We need the upright of a pedestal that carries a take-out robot on top of a moulding press. Take the base plate's top face as z = 0, with x across and y along. A 220 x 340 mm pad, 18 mm thick, is welded on top with its underside at z = 327. Its eight M16 threads go right through at x = ±30 and ±72, y = ±135, and must not open over a wall. Leave at least 10 mm of pad all round for the weld.

Gussets 15 mm thick will be welded to the upright: two on each end face at x = ±70, and three on one long face at y = -130, 0 and 130. They need flat ground.

In a crash the loads reach 15 kN·m bending along y or 7.5 kN·m along x, with 4.6 kN down. Dry hall, 150 a year.

The threads reach x = ±80 and y = ±143, and the weld margin ends at ±100 and ±160. A 180 x 300 x 6 hollow section falls between: its inside is 168 x 288 mm, so every thread opens into the hollow, and the pad overhangs by 20 mm all round.

The corners have a 12 mm outside radius. That leaves flats to ±78 and ±138 mm, just enough for gussets whose edges lie at ±77.5 and ±137.5.

Bending gives about 33 MPa along y or 22 MPa along x, so S235 is ample, and it welds well. The section is sawn square to 327 mm and needs no other work before welding. It is painted with the pedestal.

The part in CadQuery (millimetres):

```python
"""Riser column."""

import cadquery as cq

RISER_H = 367
RISER_BASE = (445, 1735, 22)
PAD = (220, 340, 18)
COLUMN = (180, 300, 6)
COLUMN_H = RISER_H - RISER_BASE[2] - PAD[2]


def hollow_section(size, length):
    """Cold-formed tube: the corners' outer radius is twice the wall."""
    width, height, wall = size
    outer = cq.Workplane("XY").rect(width, height).extrude(length).edges("|Z").fillet(2 * wall)
    inner = (
        cq.Workplane("XY")
        .rect(width - 2 * wall, height - 2 * wall)
        .extrude(length)
        .edges("|Z")
        .fillet(wall)
    )
    return outer.cut(inner)


def make_riser_column():
    return hollow_section(COLUMN, COLUMN_H)


result = make_riser_column()
```
